Design the vertical shaft that carries drive down to the swivelling wheel pair of a floor robot. Heights in mm are from the wheel axle's centreline. A bevel gear bored 2.97 sits from 4.2 to 9.7 and must turn with it, as must an output gear with the same bore from 19 to 25. Between them the wheel carrier swivels freely on it, in a 4.2 hole from 10 to 14.8, and a gearbox plate guides it in another from 15 to 18.8. A cover guides it in a 3.2 hole from 25.2 to 27.5. On top a pulley bored 3.2 idles from 27.7 to 32.9 and must not climb off. A circuit board hangs 36.2 up. The shaft turns at 135 rpm in grease with 20 mN m, or 104 at stall. Yearly need: 100,000.

Two gears must be fast and two neighbours free, so the diameter changes along the way. The foot is 3 mm for 5.5 mm, the middle 4 mm for the next 9.3 mm, and the rest 3 mm. The shoulders stop the bevel gear from below and the output gear from above. The thick middle is also the journal for carrier and plate, where the swivel's side loads come in.

At stall the 3 mm section sees 16 × 104/(π × 27) = 20 MPa in shear, well within soft steel.

Near the top a groove 0.65 mm wide and 2.3 mm across takes a standard clip, 0.2 mm above the pulley. No drive torque passes it, so the thin section does no harm. The shaft ends 1.4 mm under the board.

It is headed from C10C wire and knurled at both gear seats; only the groove is cut on a lathe.

The part in CadQuery (millimetres):

```python
"""Upright shaft. Its foot is at z = 0, which is 4.2 above the wheel axle's centreline; the names in _Z are heights above the floor."""

import cadquery as cq

WHEEL_D = 28
AXLE_Z = WHEEL_D / 2
SHAFT_D = 3
JOURNAL_D = 4
BEVEL_FRONT = 4.2
BEVEL_BACK = 9.7
GEAR_Z = 32.5
SHAFT_TOP_Z, CLIP_Z, CLIP_GROOVE_D, CLIP_T = 48.8, 47.1, 2.3, 0.6  # DIN 6799 2.3


def turned(points):
    """A section of (radius, height) points, revolved about z."""
    return cq.Workplane("XZ").polyline(points).close().revolve(360, (0, 0, 0), (0, 1, 0))


UPRIGHT_Z = AXLE_Z + BEVEL_FRONT
OUTPUT_Z = GEAR_Z + 0.5
UPRIGHT_L = SHAFT_TOP_Z - UPRIGHT_Z
UPRIGHT_STEPS = [(SHAFT_D, BEVEL_BACK - BEVEL_FRONT), (JOURNAL_D, OUTPUT_Z - UPRIGHT_Z), (SHAFT_D, UPRIGHT_L)]


def shaft_section(steps):
    starts = [0, *(end for _, end in steps)]
    (r0, _), *middle, (r1, length) = [(d / 2, z) for (d, end), start in zip(steps, starts) for z in (start, end)]
    return [(0, 0), (r0 - 0.3, 0), (r0, 0.3), *middle, (r1, length - 0.3), (r1 - 0.3, length), (0, length)]


low = CLIP_Z - UPRIGHT_Z
clip_groove = (
    cq.Workplane("XY", origin=(0, 0, low))
    .circle(SHAFT_D)
    .circle(CLIP_GROOVE_D / 2)
    .extrude(CLIP_T + 0.05)
)

result = turned(shaft_section(UPRIGHT_STEPS)).cut(clip_groove)
```
